Close the open sides of a robot's upper arm against cardboard dust and a damp cloth. Both sides have the same flat rim and threads, and each arm needs both closed: 800 a year.

Origin: the shoulder axis, in the rim's face, with x toward the elbow. The rim is a lobe of radius 83 at x = 0 and one of radius 68 at x = 375. Straight flanks run from y = ±66 to ±57 between them, with blends of radius 70. M3 threads lie at (-77.5, 0), (0, ±77.5), (72, ±59), (136, ±57.5), (222, ±55), (299, ±53.5), (375, ±62.5) and (437.5, 0). A foam gasket on the rim is to be squeezed to 1 mm.

On one side a motor's tail, 56 across, stands 21 mm above the rim at x = 0. Beside it a bundle of cables, 15 across, bows from the shoulder to x = 190, up to 15 mm above the rim and 46 mm from the middle line as drawn; it shifts as the arm swings. In the elbow's lobe the cables lie in a loop, 14 across, up to 8 mm above the rim and 56 mm from the elbow's axis. On the other a belt joins two pulleys: one, 69 across, stands 22 mm above the rim at x = 200, and one, 63 across, 21 mm above it at x = 375, where the heads of its screws, within 41 across, reach 22.5 mm. There is no load but hands.

The rim is symmetrical about x, so one moulding can serve both sides if it clears the taller contents of each. At 800 a year that justifies a single mould. ABS with a 2.5 mm wall is stiff enough for a part that only meets hands.

The cover is 28 mm high: a 5 mm rim, a bevel and a flat crown with its edge rounded to 7 mm. The crown dips 2.5 mm along the middle. Inside, with the gasket, that leaves 24 mm over the pulley's 22, and 26.5 over the motor's 21 and the screw heads' 22.5. The cables, as drawn, pass 6 mm inside the bevel and the wells. But the arm's swing brings the ends of their bow up to 13 mm nearer each other, from 178 mm to 165, and the bow widens. Before the mould is cut, a printed cover must be tried on an arm through its whole swing, to see that the cables don't rub.

Each of the fourteen screws sits in a well with a 3 mm floor. A flanged brass sleeve, 4 mm long, is pressed through it and stands on the casting. The screw clamps metal, and the sleeve sets the gasket to 1 mm. The wells and the rim are drafted so that the part leaves the mould.

The model, in build123d:

```python
"""Upper arm cover. z = 0 is its underside, which lies on the squeezed gasket, 1 mm above the casting's rim."""

import functools
from build123d import *

UPPER_L = 375
SKIN = 2.5  # wall of the mouldings
UP, DOWN = (Align.CENTER, Align.CENTER, Align.MIN), (Align.CENTER, Align.CENTER, Align.MAX)


def near(y, x=0, z=0):
    return Plane((x, y, z), (1, 0, 0), (0, -1, 0))


def top(z, x=0, y=0):
    return Plane((x, y, z), (1, 0, 0), (0, 0, 1))


def paired(spots):
    return [(x, y * way) for x, y in spots for way in ((1, -1) if y else (1,))]


ARM_RIM = (83, 68, 66, 57)  # radii of the shoulder and elbow lobes, half depths of the flanks at the two axes
ARM_CROWN = (50, 42, 40, 34)
ARM_BLEND = 70
ARM_COVER_H, ARM_COVER_RIM, ARM_COVER_DIP = 28, 5, 2.5
ARM_DIP_X = (35, 55, 335, 350)
ARM_SCREWS = paired([(-77.5, 0), (0, 77.5), (72, 59), (136, 57.5), (222, 55), (299, 53.5), (UPPER_L, 62.5), (UPPER_L + 62.5, 0)])
LUG_D = 11


def posts(plane, spots, d, length, mode=Mode.ADD):
    """Round bosses, or holes, that reach from the plane into the piece."""
    with Locations(*[plane.location * Pos(u, v) for u, v in spots]):
        Cylinder(d / 2, length, align=DOWN, mode=mode)


def outline(points, corner=0):
    with BuildSketch() as shape:
        Polygon(*points, align=None)
        if corner:
            fillet(shape.vertices(), corner)
    return Sketch([f if f.normal_at().Z > 0 else -f for f in shape.faces()])


def lofted(sections, ruled=True):
    with BuildPart() as body:
        loft(sections, ruled=ruled)
    return body.part


def arm_outline(sizes=ARM_RIM, grow=0):
    shoulder, elbow, low, high = (v + grow for v in sizes)
    with BuildSketch() as shape:
        Circle(shoulder)
        with Locations(Location((UPPER_L, 0), 180)):
            Circle(elbow)
        Polygon((0, -low), (UPPER_L, -high), (UPPER_L, high), (0, low), align=None)
        fillet([v for v in shape.vertices() if abs(v.Y) > 1], ARM_BLEND - grow)
    return shape.sketch


COVER_SEAT, COVER_WELL, COVER_BLEND = 3, 7, 7
LIMITER_HOLE = 4.95


def cover_body(shape, rim, crown, edge, high, wall=0):
    """A low rim, a bevel and a flat crown; with a wall, the room inside."""
    return lofted([top(-1 if wall else 0) * shape(rim, -wall), top(edge - 0.4 * wall) * shape(rim, -wall - 0.2), top(high - wall) * shape(crown, -0.4 * wall)])


def blended(body):
    """Rounds the edge of a cover's crown."""
    with BuildPart() as cover:
        add(body)
        rims = [edge for face in cover.faces() if face.normal_at().Z > 0.98 for edge in face.edges()]
        fillet([edge for edge in rims if rims.count(edge) == 1], COVER_BLEND)
    return cover.part


def cover_forms(outside, room, screws, lug_d):
    """The skin with its screw wells, and the room with its bosses."""
    with BuildPart() as skin:
        add(blended(outside))
        with Locations(*[(x, y, COVER_SEAT) for x, y in screws]):
            Cone(COVER_WELL / 2, COVER_WELL / 2 + 0.5, 25, align=UP, mode=Mode.SUBTRACT)
        posts(top(COVER_SEAT), screws, LIMITER_HOLE, COVER_SEAT, Mode.SUBTRACT)
    with BuildPart() as inside:
        add(blended(room))
        with Locations(*[(x, y, -2) for x, y in screws]):
            Cone(lug_d / 2, lug_d / 2 + 0.5, 25, align=UP, mode=Mode.SUBTRACT)
    return skin.part, inside.part


@functools.cache
def arm_cover_forms():
    bodies = []
    for wall in (0, SKIN):
        high, (a, b, c, d) = ARM_COVER_H - wall, ARM_DIP_X
        with BuildPart() as body:
            add(cover_body(arm_outline, ARM_RIM, ARM_CROWN, ARM_COVER_RIM, ARM_COVER_H, wall))
            extrude(near(0) * outline([(a - (b - a), high + ARM_COVER_DIP), (b, high - ARM_COVER_DIP), (c, high - ARM_COVER_DIP), (d + (d - c), high + ARM_COVER_DIP)]),
                    amount=100, both=True, mode=Mode.SUBTRACT)
        bodies.append(body.part)
    return cover_forms(*bodies, ARM_SCREWS, LUG_D - 0.4)


skin, room = arm_cover_forms()
with BuildPart() as cover:
    add(skin)
    add(room, mode=Mode.SUBTRACT)

result = cover.part
```
